A cover has to close the greased gear chamber in the side of a robot's wrist. The cast rim is an eight-sided face, 216 by 120 mm, with eight M5 threads: six in two rows 106 mm apart at pitches of 71 and 69 mm, and one at each end, 200 mm apart. Between rim and cover lies a 1 mm rubber gasket, about 12 mm wide along the rows, which must be squeezed to 0.8 mm everywhere and takes roughly 1 N/mm² for that; gear screws inside come within 2 mm of the rim's plane. The wrist is exposed to paint splashes and knocks from scenery, and 1,500 covers are used a year.

Even pressure on the gasket decides the thickness. Between screws 71 mm apart the gasket pushes back with about 12 N/mm. Taken as a 25 mm wide strip held at both screws, a 3 mm plate bows about 0.07 mm, against a squeeze of 0.2. A 2 mm plate would bow 3.4 times as far under the same push, 0.23 mm. The push falls as the plate gives way, so the two settle at about 0.05 and 0.12 mm: the 3 mm plate keeps about three quarters of the squeeze, the 2 mm one only about 40%. So the 3 mm plate drawn here misses the need too: midway between screws the gasket stands at about 0.85 mm, not 0.8. The plate must become 5 mm thick; it then bows only about 0.014 mm, and the gasket stands at 0.81 mm there.

The cover stays flat, since the gears' screws end below the rim. A flat outline in S235 is cut by laser with its holes in one go, needs no tool, and is tumbled to take off the sharp edges before painting.

The outline follows the rim 1 mm inside its edge, 214 by 118 mm, so the casting's tolerance doesn't leave the plate overhanging where something could catch it. The eight holes are 5.5 mm, which gives the M5 screws play for the casting.

The part in CadQuery (millimetres):

```python
"""Wrist plate."""

import cadquery as cq

CLEARANCE = {4: 4.5, 5: 5.5, 6: 6.6, 8: 9, 10: 11, 12: 13.5, 16: 17.5}


def grid(us, vs):
    return tuple((u, v) for u in us for v in vs)


def both_sides(corners):
    """Completes an outline that is symmetric about v = 0."""
    return [*corners, *((u, -v) for u, v in reversed(corners))]


PLATE = 3
CHEEK = both_sides([(-66, -18), (-36, -60), (120, -60), (150, -18)])
END_RADIUS = 50
SIDE_RADIUS = 25
CHEEK_SCREWS = [(-58, 0), *grid((-28, 43, 112), (-53, 53)), (142, 0)]
SCREW = 5
INSET = 1  # from the cheek's outline

cover = (
    cq.Workplane("XY")
    .polyline(CHEEK)
    .close()
    .offset2D(-INSET, "intersection")
    .extrude(PLATE)
    .edges("|Z and (<X or >X)")
    .fillet(END_RADIUS - INSET)
    .edges("|Z and (<Y or >Y)")
    .fillet(SIDE_RADIUS - INSET)
)

result = (
    cover.faces(">Z")
    .workplane(origin=(0, 0, PLATE))
    .pushPoints(CHEEK_SCREWS)
    .hole(CLEARANCE[SCREW])
)
```
